- Job: foot of a six-tube tablet basket that dips in dilute acid at 37 °C. It also houses six sensing coils, which must stay dry and undisturbed by metal.
- Standard: 88 to 92 mm across, 5 to 8.5 mm thick with everything fitted below, six openings of 22 to 26 mm.
- Datum: basket axis and underside.
- Glass tubes, 25 outside and 21.5 inside, stand on a 27.5 mm radius every 60°, their ends at z = 6.
- Coils 27 × 25 × 1.5 mm lie round the tube openings, tops at z = 4.7, with leads to the centre.
- Underneath go a 1 mm sealing cover and a 2 mm mesh carrier, both just under 86 mm across.
- A central stem has an M12 × 1 end, 14 mm long, and a shoulder at z = 19.
- Three 4.5 mm rods stand at 37 mm radius (30°, 150°, 270°), and a 3 mm probe at (0, −12).
- Loads: 14 N clamping, 5 N drag, 33 N pull-off.
- 160 a year.

Acid and coils both rule out bare metal, so the plate is black PVC. It is turned with its boss, then milled from both faces.

The body is 89 mm across and 8 mm thick. An 86 mm recess, 3 mm deep, takes cover and mesh carrier, so the fitted stack stays within 8.5 mm. Above it one joined pocket reaches z = 4.7 and leaves six round cores standing. Each coil slips over a 24.6 mm core, and the 22 mm opening leaves that core a 1.3 mm wall, onto which the cover can be sealed.

From above, 25.2 mm seats hold the tubes 2 mm deep. The floor between seat and coil is also 1.3 mm, enough for 14 N shared by six tubes.

Eight millimetres of plate is short for the stem, so an 18 mm boss rises to z = 19 and gives the thread its length with a 3 mm wall. The rod holes lie outside the coil pocket, in solid material.

CAD program (CadQuery, mm):

```python
"""Lower plate."""

import math
import cadquery as cq

LEAD_IN, EDGE = 0.5, 0.3  # chamfers
PLAY = 0.1  # of seats and pilots
PLATE_D = 89
LOWER_T = 8
TUBE_R, PLATE_HOLE = 27.5, 22
GLASS_SEAT_D, LOWER_SEAT = 25.2, 2
MESH_PLATE_T, COIL_COVER_T = 2, 1  # the meshes lie at the underside, below the coils
RECESS_D = 86  # in the lower plate's underside: takes the coil cover, and centres the mesh plate
PLATE_Z = MESH_PLATE_T + COIL_COVER_T
COIL_POCKET_D, COIL_POCKET, COIL_CORE, COIL_MIDDLE = 30, 4.7, 24.6, 36
BOSS_D = 18
BOSS_Z = 19
BASKET_ROD_D, BASKET_ROD_R, BASKET_ROD_IN, BASKET_ROD_ANGLES = 4.5, 37, LOWER_T - PLATE_Z, (30, 150, 270)
BASKET_ROD_HOLE = BASKET_ROD_D + PLAY
PROBE_D = 3
PROBE_R = 12
STEM_THREAD = 12


def around(r, angles, x=0, y=0):
    return [(x + r * math.cos(math.radians(a)), y + r * math.sin(math.radians(a))) for a in angles]


TUBES = around(TUBE_R, range(0, 360, 60))
BASKET_RODS = around(BASKET_ROD_R, BASKET_ROD_ANGLES)


def coil_pocket_sketch():
    """The room of the six sensing coils and their leads, round six cores."""
    return (
        cq.Sketch()
        .circle(COIL_MIDDLE / 2)
        .push(TUBES)
        .circle(COIL_POCKET_D / 2)
        .reset()
        .clean()
        .push(TUBES)
        .circle(COIL_CORE / 2, mode="s")
        .reset()
    )


r, b, recess = PLATE_D / 2, BOSS_D / 2, RECESS_D / 2
plate = (
    cq.Workplane("XZ")
    .polyline([
        (STEM_THREAD / 2, PLATE_Z),
        (recess, PLATE_Z),
        (recess, EDGE),
        (recess + EDGE, 0),
        (r - EDGE, 0),
        (r, EDGE),
        (r, LOWER_T - LEAD_IN),
        (r - LEAD_IN, LOWER_T),
        (b, LOWER_T),
        (b, BOSS_Z),
        (STEM_THREAD / 2, BOSS_Z),
    ])
    .close()
    .revolve(360, (0, 0, 0), (0, 1, 0))
)
plate = plate.cut(cq.Workplane("XY").placeSketch(coil_pocket_sketch()).extrude(COIL_POCKET))

top = cq.Workplane("XY", origin=(0, 0, LOWER_T))
plate = (
    plate.cut(top.pushPoints(TUBES).circle(GLASS_SEAT_D / 2).extrude(-LOWER_SEAT))
    .edges("%CIRCLE")
    .filter(lambda e: abs(e.radius() - GLASS_SEAT_D / 2) < 0.01 and abs(e.Center().z - LOWER_T) < 0.01)
    .chamfer(EDGE)
)
plate = (
    plate.cut(top.pushPoints(TUBES).circle(PLATE_HOLE / 2).extrude(-LOWER_T))
    .cut(top.pushPoints(BASKET_RODS).circle(BASKET_ROD_HOLE / 2).extrude(-BASKET_ROD_IN))
    .cut(top.center(0, -PROBE_R).circle((PROBE_D + PLAY) / 2).extrude(-LOWER_T))
)

result = plate
```
